This is the moving front skin of a round floor robot of 2.7 kg that meets furniture at 0.29 m/s; it must shift 3.5 mm back and 2.4 to either side. Positions are from the robot's middle at floor level. A moving strip below carries it: the strip's top is at height 23, and four posts with 3.2 mm holes end at height 58, at 77 to each side and 144 ahead, and at 161 to each side and 23 ahead. Tabs on the fixed shell, top face at 75.2, reach out to radius 158.5 and support its upper edge; above them the shell steps up at radius 152.5. The shell's side wall, which the skin continues, leans from radius 173.5 at height 23 to 170 at 64, and begins about 11 behind the middle. Two switch levers at height 66.8, their faces 2.8 from the axes of the front holes, must feel each knock. A sensor panel 126 wide, from 23.2 to 61.9 high, is glued in from behind at the nose. 100,000 a year.

One half ring in polished ABS does it, moulded with a 2 mm wall. The skin's lean of nearly 5 degrees is also its draft. From a gate at the nose the melt runs a quarter circle each way, π/2 × 172 = 270 mm.

The top flange is 2.5 thick and ends at radius 156. It overlaps the tabs by 2.5 and runs 0.3 above them, so it can slide but not sag. At the nose it has 3.5 to the shell's step, which is the travel.

Four round bosses, 5.8 across at the root, come down to height 58 and take screws from below, so none shows. The front two also press the switch levers, which saves separate fingers.

The panel's notch is open at the bottom, so the core can fill it, and is 126.8 wide there. The ends are slanted and still clear the shell by about 2 with the bumper fully back.

The part in CadQuery (millimetres):

```python
"""Bumper."""

from math import radians, tan
import cadquery as cq

SIDES = (1, -1)  # left, right
WALL, STEEP = 2, 0.6  # STEEP: the draft of tall ribs, posts and deep cores
WALL_R = WALL / 2
PILOT = 2.3
BOSS = 5.8
BODY_R, TOP = 175, 80
CREASE_R, CREASE_Z, LEAN = 170, 64, 0.085  # the side wall leans out below its crease
DECK = TOP - 2  # the bumper's top face
SHELF_Z = 73.2
BUMPER_INNER_R, BUMPER_END_Y, BUMPER_END_SLOPE = 156, -6, 0.66
SEAM_Z = 23
WINDOW_X = 63
WINDOW_TOP = 62
BUMPER_POSTS = [(s * x, y) for x, y in ((77, -144), (161, -23)) for s in SIDES]
POST_TOP = 58


def skin_r(z):
    return CREASE_R + (CREASE_Z - z) * LEAN


def turned(*corners):
    """A solid of revolution about z through (r, z) or (r, z, radius)."""
    points = [c[:2] for c in corners]
    sketch = cq.Sketch().polygon(points + points[:1])
    for r, z, radius in (c for c in corners if len(c) == 3):
        sketch = sketch.reset().vertices(cq.selectors.NearestToPointSelector((r, z, 0))).fillet(radius)
    return cq.Workplane("XZ").placeSketch(sketch.reset()).revolve(360, (0, 0), (0, 1))


def front_half():
    """All that lies ahead of the bumper's ends."""
    near, far = BUMPER_END_Y - 16 * BUMPER_END_SLOPE, BUMPER_END_Y + 44 * BUMPER_END_SLOPE
    return (
        cq.Workplane("XY", origin=(0, 0, SEAM_Z))
        .polyline([(-200, -200), (200, -200), (200, far), (140, near), (-140, near), (-200, far)])
        .close()
        .extrude(DECK - SEAM_Z, taper=STEEP)
    )


def bumper_envelope():
    return turned(
        (0, SEAM_Z), (skin_r(SEAM_Z), SEAM_Z), (CREASE_R, CREASE_Z, 3), (164, DECK, 2.5), (0, DECK)
    ).intersect(front_half())


def window_notch():
    return (
        cq.Workplane("XY", origin=(0, -BODY_R, SEAM_Z))
        .rect(2 * WINDOW_X + 0.8, 60)
        .extrude(WINDOW_TOP - SEAM_Z, taper=STEEP)
    )


BUMPER_UNDER = SHELF_Z + WALL + 0.3


def bumper_room():
    return turned(
        (0, SEAM_Z),
        (skin_r(SEAM_Z) - WALL, SEAM_Z),
        (CREASE_R - WALL, CREASE_Z - 0.4),
        (162.9, BUMPER_UNDER, WALL_R),
        (BUMPER_INNER_R, BUMPER_UNDER),
        (BUMPER_INNER_R, DECK),
        (0, DECK),
    )


def bumper_posts():
    """Posts BOSS across at the root, drafted toward their free ends at POST_TOP."""
    height = BUMPER_UNDER + 0.5 - POST_TOP
    return (
        cq.Workplane("XY", origin=(0, 0, POST_TOP))
        .pushPoints(BUMPER_POSTS)
        .circle(BOSS / 2 - height * tan(radians(STEEP)))
        .extrude(height, taper=-STEEP)
    )


def pilots():
    """Deep cored holes, drafted; PILOT across at a depth of 4."""
    return (
        cq.Workplane("XY", origin=(0, 0, POST_TOP))
        .pushPoints(BUMPER_POSTS)
        .circle(PILOT / 2 + 4 * tan(radians(STEEP)))
        .extrude(13.5, taper=STEEP)
    )


result = (
    bumper_envelope()
    .cut(bumper_room())
    .cut(window_notch())
    .union(bumper_posts().intersect(bumper_envelope()))
    .cut(pilots())
)
```
